On a take-out robot's carriage, a cable chain ends out to the side of an upright sheet post, and this piece joins the two. The chain's end link is 58 mm wide and seats upward against a level face. Its two M5 threads are 32 mm apart, centred 104 mm out from the post's outer face and 14 mm forward of the post's centre line. The post is 70 mm wide. It offers two 5.5 mm holes, 18 mm apart about its centre line and 33.5 mm above the chain's seat. Screws through them also hold another chain inside the post. Chain and cables load the seat with up to 30 N as the carriage starts and stops. The shop air is dry but dusty. We need 400 a year.

The piece has to turn a level seat into an upright flange, so one bend in a flat blank does the whole job. I cut it by laser from 3.42 mm S235, fold it and powder coat it.

The level leg reaches 133 mm from the post and so covers the full width of the chain's end. It is 62 mm wide, inside the post's 70 mm. The upright flange ends 10 mm above its holes.

The weakest section runs through the two flange holes, where 51 mm of width is left. There 30 N at 104 mm gives 3,120 / (51 x 3.42² / 6) = 31 MPa, far below the steel's 235 MPa. The seat gives by at most about 0.5 mm, which a chain doesn't notice. The bend's inside radius equals the sheet thickness. All four holes are 5.5 mm, for M5, and are cut in the flat.

CAD program (FreeCAD, mm):

```python
"""Long chain arm. The post's outer face is at x = -2.66 and its centre line at y = 0; the chain seats at z = 140.5, and forward is -y."""

import math
import FreeCAD as App
import Part
from FreeCAD import Vector

LEFT = Vector(-1, 0, 0)
UP = Vector(0, 0, 1)


def pair(half, middle=0):
    return (middle - half, middle + half)


def grid(xs, ys, zs):
    """Every point that the given values, or tuples of values, combine to."""
    xs, ys, zs = [v if isinstance(v, (tuple, list, range)) else (v,) for v in (xs, ys, zs)]
    return [Vector(x, y, z) for x in xs for y in ys for z in zs]


SHEET = 2.66
STOUT = 3.42
CLEAR = {3: 3.4, 4: 4.5, 5: 5.5, 6: 6.6, 8: 9, 12: 13.5}
MEMBER_X = 130
MEMBER_W = 40
FRAME_HALF = MEMBER_X + MEMBER_W / 2
X_LINK = {"high": 42, "wide": 58, "row": 16}
Y_LINK = {1: {"row": 9}, -1: {"row": 9}}
END_PROUD = 1.5
END_SCREW = 40
X_CHAIN_X = {1: -194, -1: -257}
X_CHAIN_END_Y = {1: -75, -1: -40}
X_CHAIN_END_Z = 118
Y_CHAIN_Y = {1: -21, -1: 14}
Y_CHAIN_FIXED = 214


def drill(shape, points, way, d, depth):
    return shape.cut([Part.makeCylinder(d / 2, depth, p, way) for p in points])


def seat(link):
    """From a chain's pivot line to the face that its end links are screwed to."""
    return link["high"] / 2 + END_PROUD


def end_row(link, middle=0):
    return pair(link["row"], middle)


hand = -1
span = (-34, 28)

z, lane = X_CHAIN_END_Z + seat(X_LINK), X_CHAIN_X[hand] + FRAME_HALF
end = lane - X_LINK["wide"] / 2
top = Y_CHAIN_FIXED - END_SCREW + 10

# The bend: inside radius STOUT, outside radius 2 * STOUT, about one centre
inner, outer = STOUT, 2 * STOUT
cx, cz = -SHEET - outer, z + outer


def at(x, z):
    return Vector(x, span[0], z)


def bend(r):
    k = r * math.sqrt(0.5)
    return Part.Arc(at(cx, cz - r), at(cx + k, cz - k), at(cx + r, cz)).toShape()


def line(a, b):
    return Part.LineSegment(a, b).toShape()


profile = Part.Wire([
    line(at(end, z), at(cx, z)),
    bend(outer),
    line(at(-SHEET, cz), at(-SHEET, top)),
    line(at(-SHEET, top), at(-SHEET - STOUT, top)),
    line(at(-SHEET - STOUT, top), at(-SHEET - STOUT, cz)),
    bend(inner),
    line(at(cx, z + STOUT), at(end, z + STOUT)),
    line(at(end, z + STOUT), at(end, z)),
])
p = Part.Face(profile).extrude(Vector(0, span[1] - span[0], 0))

p = drill(p, grid(-SHEET, end_row(Y_LINK[hand]), Y_CHAIN_FIXED - END_SCREW), LEFT, CLEAR[5], STOUT)
p = drill(p, grid(end_row(X_LINK, lane), X_CHAIN_END_Y[hand] + END_SCREW - Y_CHAIN_Y[hand], z), UP, CLEAR[5], STOUT)

result = p
Part.show(result)
```
